A soot blower hangs on the outside of a boiler and turns a steam lance of 60 mm inside it. The sleeve joins its head to the boiler's 6 mm steel skin and lets the lance pass and be withdrawn. From the skin's outer face, the cladding reaches 198 mm out, and the head's seat must lie 255 mm out to line up with its steam pipe. The head has a flange 190 mm in diameter and 20 mm thick, with four 13.5 mm holes on a 150 mm circle, and takes M12 × 40 bolts. Head and spindle weigh 80 kg, centred about 250 mm beyond the seat, and the drive gives up to 400 N m. Hot gas lies behind the skin, which has a 65 mm hole for the lance. 24 a year.

Bore, neck and flange share one axis with the lance, so I turn the sleeve in one piece from hollow P355 bar. A flange welded to a pipe could distort and tilt the head.

The bore is 65 mm, which leaves 2.5 mm all round the lance. The neck is 120 mm in diameter. The overhung head gives 80 × 9.81 × 0.505 = 400 N m at the skin. That hardly stresses the neck, but the skin is only 6 mm thick, and a wide weld spreads the moment.

The flange matches the head at 190 mm and is 22 mm thick, with four M12 threads right through. A 40 mm bolt passes 20 mm of head and fills 20 mm of thread. The threads clear the neck by 9 mm.

The flange's back stands 35 mm clear of the cladding.

Hot gas fills the bore as far as the head, and two bare faces don't seal it in. So the head is bedded on the flange in heat-resistant sealing paste, which the bolts squeeze out until the seat is still at 255 mm. The paste is renewed whenever the head comes off. A gap in the weld on the skin would leak too, so I have the neck welded all round.

The model, in CadQuery:

```python
"""Blower sleeve. Z points outward from the head's seat; the skin's outer face lies at z = -255.

The neck is welded to the skin all round, and the head is bedded on its seat in heat-resistant sealing paste.
"""

import cadquery as cq

CROWN = 181  # from the back of the cladding to the skin's inner face
END_PLATE_T = 6
END_FACE = CROWN - END_PLATE_T
BLOWER_FLANGE = 190
BLOWER_CIRCLE = 150
BLOWER_THREAD = 12
BLOWER_OUT = 80
BLOWER_NECK = 120
BLOWER_BORE = 65
BLOWER_FLANGE_T = 22

bore, rim, root = BLOWER_BORE / 2, BLOWER_FLANGE / 2, -END_FACE - BLOWER_OUT
blank = (
    cq.Workplane("XZ")
    .polyline([
        (bore, root),
        (BLOWER_NECK / 2, root),
        (BLOWER_NECK / 2, -BLOWER_FLANGE_T),
        (rim, -BLOWER_FLANGE_T),
        (rim, 0),
        (bore, 0),
    ])
    .close()
    .revolve(360, (0, 0, 0), (0, 1, 0))
)

holes = (
    cq.Workplane("XY")
    .polarArray(BLOWER_CIRCLE / 2, 45, 360, 4)
    .circle(BLOWER_THREAD / 2)
    .extrude(BLOWER_FLANGE_T, both=True)
)

result = blank.cut(holes)  # M12
```
